The last elbow of a robot's wrist has a slanted service opening into its gear room. We need the seal under its lid.

The seat is a flat oval face, 91 × 70 mm. The opening in it is an oval of about 66 × 47, with its middle 4 mm off the face's centre along the long axis. The lid is flat aluminium, 90 × 69, with four M3 countersunk screws at ±26 along and ±22 across from the face's centre. When tight, 1 mm is left between lid and seat.

Grease inside, paint solvent and wash water outside, IP65, 0 to 40 °C. The lid is opened to adjust the gears. One per robot, 200 robots a year.

Grease on one side and hydrocarbon solvents such as xylene on the other point to FKM. Ketones and acetates, common in paint thinners, swell it: they may splash its thin edge but must not soak it, and a swollen gasket is replaced when the lid is opened. A 1.2 mm sheet closes by 17% in the 1 mm gap.

The outline is an ellipse of 87 × 66, smaller than the lid's. One of 90 × 69, like the lid's, would lie half a millimetre inside the housing's edge at the ends and the middle of the sides, but in between the seat is leaner than an ellipse, and the rubber would overhang it by up to 0.2 mm. Rubber also keeps its volume: squeezed from 1.2 to 1 mm, a 9.1 mm band spreads to 10.9, 0.9 mm on each side. With the lid's outline, then, rubber would stand out and catch paint. The smaller one lies at least 1.2 mm inside the seat's edge all round, and the squeezed rubber stays within it. The window is 77 × 48. It is longer than the opening because that lies off centre; a centred window lets the gasket go on either way round.

This leaves a band of 9.1 mm along the sides and 4.8 mm at the ends. The four 3.4 mm holes lie where the band is broad, with rubber all round each screw. A steel-rule die cuts outline, window and holes together.

The part in FreeCAD (millimetres):

```python
"""Second knuckle gasket."""

import math
import FreeCAD as App
import Part
from FreeCAD import Vector

CLEAR = {3: 3.4, 4: 4.5, 5: 5.5, 6: 6.6, 8: 9, 10: 11, 12: 13.5, 20: 22}


def grid(xs, ys):
    return [(x, y) for y in ys for x in xs]


GASKET_SHEET = 1.2
KNUCKLE_2_D = 70
OVAL_POINTS = grid((-26, 26), (-22, 22))


def ellipse(rx, ry):
    return Part.Face(Part.Wire(Part.Ellipse(Vector(0, 0, 0), rx, ry).toShape()))


def plate(sketch, thick, holes=(), d=0, windows=()):
    """A flat piece on z = 0."""
    cuts = [w.extrude(Vector(0, 0, thick)) for w in windows]
    cuts += [Part.makeCylinder(d / 2, thick, Vector(x, y, 0)) for x, y in holes]
    return sketch.extrude(Vector(0, 0, thick)).cut(cuts)


def oval(d, inset=0):
    return ellipse(d / math.sqrt(2) - 4.5 - 0.6 * inset, d / 2 - 0.6 - inset)


d = KNUCKLE_2_D

OUTLINE = (87, 66)  # smaller than the lid: squeezed, the rubber spreads by 0.9 on each side

result = plate(ellipse(OUTLINE[0] / 2, OUTLINE[1] / 2), GASKET_SHEET, OVAL_POINTS, CLEAR[3], [oval(d, 10.5)])
Part.show(result)
```
